An aileron 575 wide needs a front spar that holds its hinges and both skins. Each drone has two ailerons: 300 spars a year.

The datum is the hinge line, with depth measured aft along the aileron's middle plane. Four hinge pins, 4.7 mm in diameter, lie on that plane 80 and 240 either side of mid-span, and run back to 24 aft. The skins' inner faces are 10.5 above and below the plane at 6.6 aft, and close in by 7.5 degrees each. Between them, from 12.1 aft, four ribs, the pushrod's horn and a block round the rest of each pin are glued to the spar's rear face.

The wing's fixed spar is a flat wall 1 mm ahead of the hinge line. At neutral the aileron already droops 7.4 degrees against it, and it moves 25 degrees each way. The pushrod pulls fore and aft, 16 from mid-span, with 82 N at servo stall. It lives outdoors.

Downward travel shapes the nose. Droop and deflection add up to 32.4 degrees, so the front is bevelled by about that angle, from a 2 mm flat at 0.5 aft to full height at 6.6. At full travel the spar's lower corner then keeps about 1 mm from the fixed wall.

Behind the bevel, top and bottom follow the skins, with 0.1 mm left for epoxy. The spar ends at 12 aft. At servo stall, 82 N between hinges 160 apart bends it with 3.1 N·m; over 210 mm³ that is 15 MPa, which spruce carries easily.

The section is constant, so it is sawn from bevelled strip. Four 4.8 mm holes go right through for the pins, drilled from the flat rear face because a drill would wander on the narrow nose. Paint keeps out damp.

CAD program (build123d, mm):

```python
"""Aileron spar."""

import math
from typing import NamedTuple
from build123d import *

CUT = Mode.SUBTRACT
BOND = 0.1
PANEL_SPAN = 578
FLAP_SKIN, FLAP_SPAR, FLAP_EDGE, FLAP_END_GAP = 0.4, 12, 0.45, 1.5
HINGE_D = 4.8
HINGE_REACH = 24
APEX = 0.5


class Flap(NamedTuple):
    span: float
    chord: float
    half: float  # half thickness at the hinge
    bevel: float
    droop: float  # of its middle plane against the fixed surface's datum
    lip: float  # where the upper skin begins
    hinge: tuple  # y, z in the fixed surface
    spar: float  # thickness of the fixed spar that carries the hinges
    hinges: tuple
    ribs: tuple


AILERON = Flap(PANEL_SPAN - 2 * FLAP_END_GAP, 86, 11.8, 32, 7.4, 3.2, (260, 11.9), 6, (-240, -80, 80, 240), (-286, -160, 160, 286))


def cos(degrees):
    return math.cos(math.radians(degrees))


def tan(degrees):
    return math.tan(math.radians(degrees))


def facing(origin, direction):
    return Plane(origin, z_dir=direction).location


def boss(d, start, end, mode=Mode.ADD):
    run = Vector(end) - Vector(start)
    with Locations(facing(start, run)):
        Cylinder(d / 2, run.length, align=(Align.CENTER, Align.CENTER, Align.MIN), mode=mode)


def bore(d, start, end):
    boss(d, start, end, CUT)


def spanwise(sketch, x0, x1, mode=Mode.ADD):
    """Extrudes a sketch in (y, z) from x0 to x1."""
    extrude(Plane.YZ.offset(x0) * sketch, x1 - x0, dir=(1, 0, 0), mode=mode)


def polygon(*points):
    with BuildSketch() as outline:
        Polygon(*points, align=None)
    return outline.sketch


def flap_slope(flap):
    return math.degrees(math.atan((flap.half - FLAP_EDGE) / flap.chord))


def flap_inside(flap, y):
    """Half the room between the skins, less the bond line."""
    return FLAP_EDGE + (flap.chord - y) * tan(flap_slope(flap)) - FLAP_SKIN / cos(flap_slope(flap)) - BOND


def flap_shoulder(flap):
    return round(APEX + (flap_inside(flap, 4) - 1) * tan(flap.bevel), 1)


def flap_spar_section(flap):
    half = [(APEX, 1), (flap_shoulder(flap), flap_inside(flap, flap_shoulder(flap))), (FLAP_SPAR, flap_inside(flap, FLAP_SPAR))]
    return [(y, -z) for y, z in half] + half[::-1]


flap = AILERON

with BuildPart() as spar:
    spanwise(polygon(*flap_spar_section(flap)), -flap.span / 2, flap.span / 2)
    for x in flap.hinges:
        bore(HINGE_D, (x, 0, 0), (x, HINGE_REACH, 0))

result = spar.part
```
